Two arms hold the striking blade of a plastering robot in front of its mast; this is the left one. Its datum is the centre of a guide block's outer face, which has M5 threads at 16 mm fore and aft and 25 mm up and down. A cross bar meets the arm's inner side 36 mm in front, with M5 threads at heights −24, 0 and 24. The blade's beam has its rear face 252 mm in front and takes M8 screws at height 0, 26 and 48 mm inward. A mortar trough hangs between: its rear wall slopes from 124 mm in front at height 40 to 154 mm at −24, its floor runs level to 202 mm, and it then rises to height 20 at 236 mm. If the wall catches one end of the blade, this arm takes 650 N rearward at height 48. 200 a year.

The arm has to get from the block to the beam without touching the trough, so it dips beneath it. A flat profile with one bend does this: 8 mm S235, laser cut, with the front end folded inward as a tab behind the beam.

At the block the arm is 70 mm high. Under the trough it narrows to 28 mm, between heights −27 and −55, which leaves 3 mm under the trough's floor. This neck is the weakest section. The push acts 89 mm above its middle: 650 N × 89 mm = 58 N m, which with the direct push gives 58 MPa. The tab's offset can add up to 89 MPa sideways, still under the steel's 235.

The tab is 48 mm high and reaches 62 mm inward, enough for both M8 screws in 9 mm holes. It is bent at an inner radius of 10 mm. Block and cross bar use 5.5 mm holes, all in the flat side.

The part in CadQuery (millimetres):

```python
"""Left arm."""

import cadquery as cq

CLEAR = {3: 3.4, 4: 4.5, 5: 5.5, 6: 6.6, 8: 9, 10: 11, 12: 13}
BLADE_BLOCK_HOLES = [(u, v) for u in (-16, 16) for v in (-25, 25)]  # HGH20HA
ARM_H = 70
ARM_T = 8
ARM_REAR = -24
ARM_BEND_R = 10
ARM_DROP, ARM_TAB, ARM_TAB_SCREWS = 55, 70, (34, 56)
BAR_X = 36
BAR_SCREW_Z = (-24, 0, 24)
PROFILE = 40
PROFILE_X = 272


def outline(corners, a, b):
    """A polygon in x and z, extruded along y from a to b; a third number rounds that corner."""
    body = (
        cq.Workplane("XZ", origin=(0, a, 0))
        .polyline([corner[:2] for corner in corners])
        .close()
        .extrude(a - b)
    )
    for x, z, *radius in corners:
        if radius:
            corner = cq.selectors.NearestToPointSelector((x, (a + b) / 2, z))
            body = body.edges(corner).fillet(radius[0])
    return body


ARM_END = PROFILE_X - PROFILE / 2
ARM_TAB_H, ARM_TAB_DROP, ARM_HOLES = 12, 36, BLADE_BLOCK_HOLES + [(BAR_X, z) for z in BAR_SCREW_Z]
ARM_OUTLINE = [
    (ARM_REAR, -ARM_H / 2, 2), (95, -ARM_H / 2), (135, -ARM_DROP, 20), (212, -ARM_DROP, 15), (ARM_END - 20, -ARM_TAB_DROP), (ARM_END + 1, -ARM_TAB_DROP),
    (ARM_END + 1, ARM_TAB_H), (ARM_END - 20, ARM_TAB_H), (204, -27, 6), (151, -27, 6), (122, ARM_H / 2), (ARM_REAR, ARM_H / 2, 2)]


def make_right_arm():
    """Inner face on y = 0. It dips under the trough and ends in a tab behind the blade beam."""
    sheet = (
        cq.Workplane("XY")
        .polyline([
            (ARM_REAR, -ARM_T), (ARM_END, -ARM_T), (ARM_END, ARM_TAB - ARM_T),
            (ARM_END - ARM_T, ARM_TAB - ARM_T), (ARM_END - ARM_T, 0), (ARM_REAR, 0)])
        .close()
        .extrude(ARM_H, both=True)
        .edges(cq.selectors.NearestToPointSelector((ARM_END, -ARM_T, 0)))
        .fillet(ARM_BEND_R + ARM_T)
        .edges(cq.selectors.NearestToPointSelector((ARM_END - ARM_T, 0, 0)))
        .fillet(ARM_BEND_R)
    )
    holes = cq.Workplane("XZ").pushPoints(ARM_HOLES).circle(CLEAR[5] / 2).extrude(ARM_T)
    tab_holes = (
        cq.Workplane("YZ", origin=(ARM_END - ARM_T, 0, 0))
        .pushPoints([(y - ARM_T, 0) for y in ARM_TAB_SCREWS])
        .circle(CLEAR[8] / 2)
        .extrude(ARM_T)
    )
    return sheet.intersect(outline(ARM_OUTLINE, -ARM_T, ARM_TAB)).cut(holes).cut(tab_holes)


result = make_right_arm().mirror("XZ")
```
